We need the lower half of a drone pod's tail section, 60 a year. Take the middle of its front seam, at parting height, as datum. The pod there is 260 mm wide and 164 mm deep below the parting line. At the rear seam, 370 mm back, it is 178 wide and 82 deep. The cowl that follows there also has a keel, about 90 wide, which reaches 137 below datum. An upper half meets it along the parting line.

A ring supports the front edge and a bulkhead the rear. The ring's two round 18 mm pads come through 26 mm back and 50 mm to each side. The bulkhead's seat for a wheel strut hangs about 140 mm below datum, over the last 62 mm. The 6 mm strut leaves downward, 20 to 26 mm left of centre and about 337 mm back. Its two screws need a key from the left, 334 mm back and 121 down, and 327 back and 96 down. Landing puts 115 N on the wheel. Expect rain and sun, -20 to 40 °C.

The part is a large, smooth, light cover with two supported ends, so a thin sheet will do. ASA stands sunlight, and thermoforming needs one simple form, which suits 60 a year. The skin and the form's two end walls have about 2.5 times the area that the form covers, so the sheet starts at 3 mm; the finished wall is 3 / 2.5 = 1.2 mm on average.

The section is widest at the parting line and narrows downward, so the skin leaves its form without undercuts. The belly rises toward the tail, but the strut's seat doesn't, so a keel grows out of the belly to enclose it.

All openings are routed after forming, when their places are true. The pads get 18.4 mm holes, which leave 0.2 mm all round. The strut gets a slot of 38 × 9 mm, long enough for its slant. Two 9 mm holes in the keel's left side admit the key. The edges stop 0.25 mm short of both seams. Ring and bulkhead are bonded inside, so the landing load spreads into the skin as shear.

CAD program (build123d, mm):

```python
"""Rear belly: x forward, y to the left, z up. The brief's datum lies at (-330, 0, 304)."""

import math
from bisect import bisect
from functools import cache
from itertools import accumulate
from build123d import *

X, Y, Z = Vector(1, 0, 0), Vector(0, 1, 0), Vector(0, 0, 1)
SIDES = (1, -1)                             # left, right
CUT = Mode.SUBTRACT
BOND, SLIP = 0.2, 0.3                       # on the diameter of a bonded seat, and of one that slides together
SPAR_X, SPAR_Z = 60, 375                    # the main spar's axis, the wing's datum
PUSHER_Z = 325
CREASE, CEMENT, SEAM_GAP = 304, 0.18, 0.25  # where the formed halves meet, their bond line, and the gap at a ring seam
POD = (130, 140, 435, CREASE, 2.8, 4, 9)
POD_WALL = 1.2
LINING = POD_WALL + BOND / 2                # from the outside to the frames
NOSE_SEAM, REAR_SEAM, COWL_SEAM, POD_END = 380, -330, -700, -808
NOSE_ROWS = [(NOSE_SEAM, *POD, 402, 0), (402, *POD, 402, 0), (470, 128, 143, 440, CREASE, 2.7, 3.6, 9, 402, 6), (520, 124, 155, 439, CREASE, 2.6, 3.1, 9, 401, 7),
             (560, 119, 182, 434, CREASE, 2.6, 2.8, 9, 399, 5), (585, 114, 218, 429, CREASE, 2.5, 2.8, 8, 397, 2), (600, 111, 246, 425, CREASE, 2.5, 3.2, 8, 395, 0),
             (622, 106, 257, 419, CREASE, 2.5, 3.8, 8, 395, 0), (680, 90, 259, 399, CREASE, 2.4, 3.8, 7, 395, 0), (725, 68, 261, 375, CREASE, 2.3, 3.2, 6, 395, 0),
             (750, 46, 268, 352, CREASE, 2.2, 2.6, 5, 395, 0), (762, 25, 281, 329, CREASE, 2, 2, 5, 395, 0), (766, 8, 296, 312, CREASE, 2, 2, 5, 395, 0)]
REAR_ROWS = [(POD_END, 53, 272, 378, PUSHER_Z, 2, 2, 0, 350, 0), (-770, 66, 256, 389, 317, 2.05, 2.05, 2, 350, 0), (-730, 80, 236, 399, CREASE, 2.2, 2.1, 4, 350, 0),
             (COWL_SEAM, 89, 222, 406, CREASE, 2.3, 2.2, 5, 350, 0), (-650, 101, 206, 418, CREASE, 2.4, 2.3, 6, 352, 0), (-570, 116, 182, 429, CREASE, 2.6, 2.7, 8, 356, 4),
             (-470, 126, 157, 434, CREASE, 2.8, 3.4, 9, 362, 6), (-410, 129, 144, 435, CREASE, 2.8, 3.8, 9, 364, 5), (-362, *POD, 365, 0), (REAR_SEAM, *POD, 365, 0)]
RIDGE_TOP = 14                              # the height over which a ridge runs out upward
KEEL_ROWS = [(-795, 12, 278, 304, 290, 2, 2, 0), (-783, 27, 240, 310, 285, 2, 2.2, 2), (-760, 39, 200, 310, 275, 2, 2.4, 4), (-730, 44, 175, 305, 260, 2, 2.8, 5),
             (-690, 46, 165, 300, 245, 2, 3, 5), (-600, 47, 159, 280, 225, 2, 3, 5), (-510, 44, 156, 250, 205, 2, 2.8, 5), (-420, 28, 160, 220, 190, 2, 2.4, 5)]
TONGUE_Y = 50
NOSE_LOCKS, REAR_LOCKS = (408, 402), (-385, -356)               # x of the thumb screw on top, and of the two in the belly
LOCK_WELL = 22
LOCK_PAD = 18
HATCH_X = -30
HATCH_SIZE = (236, 136, 56)
INTAKE = (462, 360, 14, 7.5, 50)            # louvres: x and z of their middle, pitch, width and height of a slot
EXHAUST = (-215, 250, 19, 9, 62)
LOUVRE_SLOTS = 7
FOOT_AT = (424, 72, 146)
FOOT_D = 16
BUTTON_AT = (494, 101, 200)
BUTTON_D = 12
ARMING = (-70, -124.9, 333)
ARMING_SIZE = (34, 16, 4)
ROOT_WAY = (-66, -1, 56, 22)                # the slot for cables behind the spar: x and z from it, length, height
TANK_LENGTH = 532
TANK_FRONT = 263
NECK = 21
TANK_SHOULDER = TANK_FRONT - TANK_LENGTH + NECK
VALVE_X = TANK_SHOULDER - NECK - 12
FILL_HOLE = 30
RELIEF_AT = (VALVE_X, -68, 147.7)
RELIEF_D = 12
FRAME_X = TANK_FRONT + 10
CELL_X = FRAME_X + 90
RANGE_AT = (330, 0, POD[1] + LINING)
PURGE_AT = (CELL_X - 20, 22)
RANGE_LENS = 14
PURGE_HOLE = 6.5
VENTS = (-410, 7, 5)
BALL_X = 668
BALL_Z = 230
BALL_HOLE = 120
TURRET_TOP = 82
PAYLOAD_T = 2
DAMPER = (12, 12)
CARRIER_NUTS = (20, 13)
CARRIER_WELL = 6.5
CARRIER_Z = BALL_Z + TURRET_TOP + PAYLOAD_T + DAMPER[1]
LEG_X = 150
LEG_SCREWS, LEG_BOSS = (36, 136), 14
WHEEL_X = -700
WHEEL_D = 96
STRUT_Y = 20
STRUT_T = 6
STRUT_RAKE = 15
STRUT_SCREWS = (140, 166)
STRUT_SLOT, STRUT_KEY = (-667, 38, 9), 9    # in the keel: x, length, width; the holes for a key
MAIN_SPAR = (60, 30)
BOX_R = 4
FRONT_WAY = (45, -1, 18)


def section(x, half, z0, z1, mid, n_above, n_below, lean, ridge=None, swell=0):
    """The outline across X at x, widest at height mid. n: 2 an ellipse, 4 nearly square. Sides that lean meet in a crease."""
    def bump(z):
        away = (z - ridge) / (RIDGE_TOP if z > ridge else mid - ridge) if swell else 1
        return swell * math.cos(min(away, 1) * math.pi / 2) ** 2

    edges = []
    for high, power, count in ((z1 - mid, n_above, 48 if ridge else 16), (z0 - mid, n_below, 16)):
        slant = math.tan(math.radians(lean)) * abs(high)
        turns = [k * math.pi / 400 for k in range(401)]
        rise = [math.sin(t) ** (2 / power) if 0 < k < 400 else 0 for k, t in enumerate(turns)]
        fine = [((half - slant * r) * math.copysign(abs(math.cos(t)) ** (2 / power), math.cos(t)), mid + high * r) for t, r in zip(turns, rise)]
        run = [0, *accumulate(math.dist(a, b) for a, b in zip(fine, fine[1:]))]
        spots = [(bisect(run, s := run[-1] * k / count) - 1, s) for k in range(1, count)]
        between = [[a + (b - a) * (s - run[i]) / (run[i + 1] - run[i]) for a, b in zip(fine[i], fine[i + 1])] for i, s in spots]
        points = [Vector(x, y + math.copysign(bump(z), y), z) for y, z in (fine[0], *between, fine[-1])]
        ways = [Vector(0, -slant, way * high).normalized() * (run[-1] / count) for way in (1, -1)]
        edges.append(Edge.make_spline(points, ways, parameters=list(range(count + 1)), scale=False))
    return Wire(edges)


def even(rows, count):
    """Rows at even steps, on curves that pass through the given ones and never overshoot them."""
    steps = [math.hypot(b[0] - a[0], max(abs(v - u) for u, v in zip(a[1:4], b[1:4]))) for a, b in zip(rows, rows[1:])]
    rates = [[(v - u) / h for u, v in zip(a, b)] for a, b, h in zip(rows, rows[1:], steps)]
    slopes = [rates[0], *([2 * p * q / (p + q) if p * q > 0 else 0 for p, q in zip(a, b)] for a, b in zip(rates, rates[1:])), rates[-1]]
    out = [rows[0]]
    for i in range(1, count - 1):
        s, k = i * sum(steps) / (count - 1), 0
        while s > steps[k]:
            s, k = s - steps[k], k + 1
        t, h = s / steps[k], steps[k]
        out.append([(1 + 2 * t) * (1 - t) ** 2 * a + t * (1 - t) ** 2 * h * p + t * t * (3 - 2 * t) * b + t * t * (t - 1) * h * q for a, b, p, q in zip(rows[k], rows[k + 1], slopes[k], slopes[k + 1])])
    return [*out, rows[-1]]


def body(rows, wall=0.0, count=20, blunt=False):
    """A smooth solid along X through the rows; with wall, the room inside it, as far as there is any, or to a blunt end."""
    rows = even(rows, count)
    if wall:
        tip = [(rows[-1][0] - wall, *rows[-1][1:])] * blunt
        near = [(rows[max(k - 1, 0)], rows[min(k + 1, count - 1)]) for k in range(count)]
        inset = [[wall * math.hypot(1, (b[i] - a[i]) / (b[0] - a[0])) for i in (1, 2, 3)] for a, b in near]
        rows = [(r[0], r[1] - w[0], r[2] + w[1], r[3] - w[2], *r[4:]) for r, w in zip(rows, inset)]
        rows = [r for r in rows[:count - blunt] if min(r[1], r[4] - r[2], r[3] - r[4]) > 3] + tip
    return Solid.make_loft([section(*r) for r in rows])


def hull(x0, x1, inset=0.0):
    """A length of the pod's parallel middle, smaller all round by inset."""
    half, belly, back, *rest = POD
    return Solid.make_loft([section(x, half - inset, belly + inset, back - inset, *rest) for x in (x0, x1)])


@cache
def nose(inset=0.0):
    return body(NOSE_ROWS, inset, 30, blunt=True)


@cache
def middle(inset=0.0):
    return hull(REAR_SEAM, NOSE_SEAM, inset)


@cache
def rear(inset=0.0):
    """The pod behind the tank bay, with its keel."""
    return body(REAR_ROWS, inset, 28).fuse(body(KEEL_ROWS, inset))


def on(at, way, x=None):
    """The place at a point, with its z along way."""
    return Location(Plane(at, x_dir=x, z_dir=way))


def slab(x, y, z):
    """A block between two values on each axis."""
    return Solid.make_box(*(abs(b - a) for a, b in (x, y, z)), Plane(tuple(min(v) for v in (x, y, z))))


ALL = (-2500, 2500)


def corners(length, width):
    return [(sx * length / 2, sy * width / 2) for sx in SIDES for sy in SIDES]


STRUT = Pos(WHEEL_X, STRUT_Y, WHEEL_D / 2) * Rot(0, STRUT_RAKE, 0) * on((0, 0, 0), Y, Z)    # x up the strut, z through it
STRUT_SEATS = [STRUT * Pos(x, 0, 0) for x in STRUT_SCREWS]


def louvres(x, z, pitch, width, height):
    with BuildSketch() as slots:
        with Locations((x, z)), GridLocations(pitch, 0, LOUVRE_SLOTS, 1):
            SlotOverall(height, width, rotation=90)
    return slots.faces()


def discs(d, *centres):
    return [Pos(a, b) * Circle(d / 2).face() for a, b in centres]


def window(a, b, length, width, r):
    return [Pos(a, b) * RectangleRounded(length, width, r).face()]


def belly_locks(locks):
    return discs(LOCK_PAD + 0.4, *((locks[1], s * TONGUE_Y) for s in SIDES))


ROOT_OPENINGS = [*window(SPAR_X, SPAR_Z, MAIN_SPAR[0] + 1, MAIN_SPAR[1] + 7, BOX_R), *discs(FRONT_WAY[2] + 2, (SPAR_X + FRONT_WAY[0], SPAR_Z + FRONT_WAY[1])),
                 *window(SPAR_X + ROOT_WAY[0], SPAR_Z + ROOT_WAY[1], *ROOT_WAY[2:], 10)]
BUTTON_OPENINGS = discs(BUTTON_D + 1, BUTTON_AT[::2])
LEG_OPENINGS = [face for x, y in corners(*LEG_SCREWS) for face in window(LEG_X + x, y, LEG_BOSS + 1, LEG_BOSS + 4, LEG_BOSS / 2)]
NOSE_OPENINGS = [*louvres(*INTAKE), *discs(CARRIER_WELL, *((BALL_X + s * CARRIER_NUTS[0], CARRIER_Z + CARRIER_NUTS[1]) for s in SIDES))]
SKINS = {
    "Nose top": (nose, 1, discs(LOCK_WELL, (NOSE_LOCKS[0], 0)), NOSE_OPENINGS, NOSE_OPENINGS),
    "Nose belly": (nose, -1, [*belly_locks(NOSE_LOCKS), *discs(BALL_HOLE, (BALL_X, 0)), *discs(FOOT_D + 1, *((FOOT_AT[0], s * FOOT_AT[1]) for s in SIDES))], BUTTON_OPENINGS, BUTTON_OPENINGS),
    "Middle top": (middle, 1, window(HATCH_X, 0, *HATCH_SIZE), ROOT_OPENINGS, [*ROOT_OPENINGS, *window(*ARMING[::2], *(size + SLIP for size in ARMING_SIZE))]),
    "Middle belly": (middle, -1, [*LEG_OPENINGS, *discs(RANGE_LENS + SLIP, RANGE_AT[:2]), *discs(PURGE_HOLE, PURGE_AT),
                                  *discs(FILL_HOLE, (VALVE_X, 0)), *discs(RELIEF_D + SLIP, RELIEF_AT[:2])], louvres(*EXHAUST), louvres(*EXHAUST)),
    "Rear top": (rear, 1, [*discs(LOCK_WELL, (REAR_LOCKS[0], 0)), *discs(VENTS[2], *((VENTS[0], s * VENTS[1]) for s in SIDES))], [], []),
    "Rear belly": (rear, -1, [*belly_locks(REAR_LOCKS), *window(STRUT_SLOT[0], STRUT_Y + STRUT_T / 2, *STRUT_SLOT[1:], 2.5)],
                   discs(STRUT_KEY, *((seat.position.X, seat.position.Z) for seat in STRUT_SEATS)), []),
}


def piercing(name):
    """The openings in a skin's crown, left and right side, as prisms that pass through it from inside."""
    shape, way, crown, *flanks = SKINS[name]

    def through(face, outward):
        if shape is not middle:
            return Solid.extrude(face, outward * 200)
        wall, normal = shape().find_intersection_points(Axis(face.center() + outward * 200, -outward))[0]
        flat = Plane(face.center(), x_dir=X, z_dir=outward).to_local_coords(face)
        return Solid.extrude(on(wall - normal * 25, normal, X) * flat, normal * 50)        # square to the sheet, which is cut flat

    return [[through(Pos(0, 0, CREASE) * face, Z * way) for face in crown], *([through(Plane.XZ * face, Y * s) for face in faces] for s, faces in zip(SIDES, flanks))]


def skin_side(shape, way):
    """All that lies between a shape's ring seams, above or below the crease."""
    span = {nose: (NOSE_SEAM + SEAM_GAP, 2500), middle: ALL, rear: (COWL_SEAM + SEAM_GAP, REAR_SEAM - SEAM_GAP)}[shape]
    return slab(span, ALL, (CREASE + way * CEMENT / 2, CREASE + way * 300))


name = "Rear belly"

shape, way, *_ = SKINS[name]
with BuildPart() as half:
    add(shape())
    add(shape(POD_WALL), mode=CUT)
    add(skin_side(shape, way), mode=Mode.INTERSECT)
    add(sum(piercing(name), []), mode=CUT)

result = half.part
```
